Rear cover of a robot's tilting screen, 1,000 a year, white, indoors. Datum: screen centre seen from the front, x right, y up; depths behind the glass, in mm.
- Front rim: meets you at depth 12, outline 310 × 231, corners 30. Its edge has a rebate 1.5 in from outside and 2.2 deep.
- Mounting plate: back face at depth 22, 3 thick. You clamp it to the rim with 2.9 × 13 tapping screws at x ±126, y ±86 and x ±56, y −86.
- Hinge cheeks: 41 over both, pass backwards between y −110.5 and −40. Their M4 screws, at x ±35, y −77 and −49, reach depth 27.2 and are tightened last, with a 2.5 key. A 6 mm cable runs back between the cheeks at x 0, y −50.
- Neck cover: 2.9 tapping screws at x ±46, y −29.
- Ceiling camera: 8 mm lens in the top edge, x 90, depth 12.

Hands grip it to tilt the screen, against 3.3 N m. Keep within depth 38.

Posts, a lip and screw pilots on one shell call for moulding, and ABS at 3 mm is stiff enough for hands. The cover ends at a depth of 33 mm, which leaves 2.8 mm over the hinge screws. Its sides have 2° of draft, and the back edge is rounded at 18 mm for the grip.

A lip 2 mm high and 1.3 thick enters the rim's rebate with 0.2 mm of play and hides the joint. Six posts, 8 mm tall, press on the plate. They are cored from outside, so the screw heads sink in with 2.5 mm of plastic under them, and the walls stay near 2 mm, which limits sink marks.

An opening 45 mm wide gives each cheek 2 mm. Four 4 mm holes let the key reach the hinge screws after closing. Two small bosses take the neck cover's screws, and half of an 8.6 mm hole in the top edge frames the lens.

The part in CadQuery (millimetres):

```python
"""Head back. x and y are the brief's; z points out of the screen from the glass's front face, so depth 12 is z = -12."""

import cadquery as cq

CLEAR = {3: 3.4, 4: 4.5, 5: 5.5, 6: 6.6, 10: 10.5}
WALL = 3  # formed and moulded covers
SPLIT_Y = -20  # the tilt axis, front to back on the robot
HEAD_W, HEAD_H, HEAD_R, HEAD_Y, HEIGHT = 310, 231, 30, -75, 1029
HEAD_Z = HEIGHT - HEAD_H / 2
RIM_DEPTH, HEAD_DEPTH, BACK_ROUND, LIP, ROOT_R = 12, 33, 18, 2, 0.8
HEAD_PLATE_AT = -19
HEAD_PLATE_T = 3
HEAD_SCREWS = [(side * x, y) for side in (-1, 1) for x, y in ((126, 86), (126, -86), (56, -86))]
SKY_AT = (90, 96)
SKY_HOLE = 8.6
TILT_Z = 827
TILT_AT = (TILT_Z - HEAD_Z, HEAD_Y - SPLIT_Y)
NECK_W = 32
FRICTION_T = 1.5
CHEEK_T = 3
CHEEK_R = 24
CHEEK_X = NECK_W / 2 + FRICTION_T
CHEEK_FLANGE, CHEEK_SCREWS = (46, -86, -40), (35, (-77, -49))
KEY_HOLE = 4  # over the hinge screws
COVER_SCREWS = (46, -29)

CHEEK_HOLES = [(side * CHEEK_SCREWS[0], y) for side in (-1, 1) for y in CHEEK_SCREWS[1]]
COVER_HOLES = [(side * COVER_SCREWS[0], COVER_SCREWS[1]) for side in (-1, 1)]


def rounded(width, height, radius):
    return cq.Sketch().rect(width, height).vertices().fillet(radius)


def outline(z, inset):
    """The head's outline at height z, set in by inset."""
    sketch = rounded(HEAD_W - 2 * inset, HEAD_H - 2 * inset, HEAD_R - inset)
    return cq.Workplane("XY", origin=(0, 0, z)).placeSketch(sketch)


def cones(points, z, bottom, top, height):
    cone = cq.Solid.makeCone(bottom, top, height)
    return cq.Workplane("XY", origin=(0, 0, z)).pushPoints(points).eachpoint(lambda loc: cone.moved(loc), True)


def sky_notch():
    """The ceiling camera looks out between rim and back, half through each."""
    return (
        cq.Workplane("XZ", origin=(SKY_AT[0], HEAD_H / 2, -RIM_DEPTH))
        .circle(SKY_HOLE / 2)
        .extrude(2 * WALL, both=True)
    )


def head_back_body(wall=0.0):
    return (
        outline(-RIM_DEPTH, wall)
        .extrude(-(HEAD_DEPTH - RIM_DEPTH - wall), taper=2)
        .faces("<Z")
        .edges()
        .fillet(BACK_ROUND - wall)
    )


plate, floor = HEAD_PLATE_AT - HEAD_PLATE_T, WALL - HEAD_DEPTH
low, high = TILT_AT[0] - CHEEK_R - 1, CHEEK_FLANGE[2] + 4

back = (
    head_back_body()
    .union(outline(-RIM_DEPTH, WALL / 2 + 0.2).extrude(LIP, taper=2))
    .cut(outline(-RIM_DEPTH, WALL).extrude(LIP))
    .cut(head_back_body(WALL))
)

screw_holes = (
    cq.Workplane("XY", origin=(0, 0, -HEAD_DEPTH - 1))
    .pushPoints(HEAD_SCREWS)
    .circle(CLEAR[3] / 2)
    .extrude(HEAD_DEPTH + 1)
)
back = (
    back.union(cones(HEAD_SCREWS, floor, 5.6, 5.3, plate - floor))
    .cut(cones(HEAD_SCREWS, -HEAD_DEPTH, 3.6, 3.3, HEAD_DEPTH + plate - 2.5))
    .cut(screw_holes)
    .union(cones(COVER_HOLES, floor, 3.2, 3, 6))
    .cut(cones(COVER_HOLES, -HEAD_DEPTH, 1.2, 1.05, WALL + 6))
)

# the cheeks and the cable pass here
opening = (
    cq.Workplane("XY", origin=(0, (low + high) / 2, -HEAD_DEPTH))
    .placeSketch(rounded(2 * (CHEEK_X + CHEEK_T + 2), high - low, 2))
    .extrude(BACK_ROUND, taper=1)
)
# the lip is broken there
lip_gap = cq.Workplane("XY", origin=(SKY_AT[0], HEAD_H / 2, -RIM_DEPTH)).box(
    SKY_HOLE, 4 * WALL, LIP, centered=(True, True, False)
)
key_holes = (
    cq.Workplane("XY", origin=(0, 0, -HEAD_DEPTH - 1))
    .pushPoints(CHEEK_HOLES)
    .circle(KEY_HOLE / 2)
    .extrude(HEAD_DEPTH + 1)
)
back = back.cut(opening).cut(sky_notch()).cut(lip_gap).cut(key_holes)

# the roots of the screw bosses
back = (
    back.edges("%CIRCLE")
    .filter(lambda e: abs(e.Center().z - floor) < 0.01 and min(abs(e.radius() - r) for r in (5.6, 3.2)) < 0.01)
    .fillet(ROOT_R)
)

result = back
```
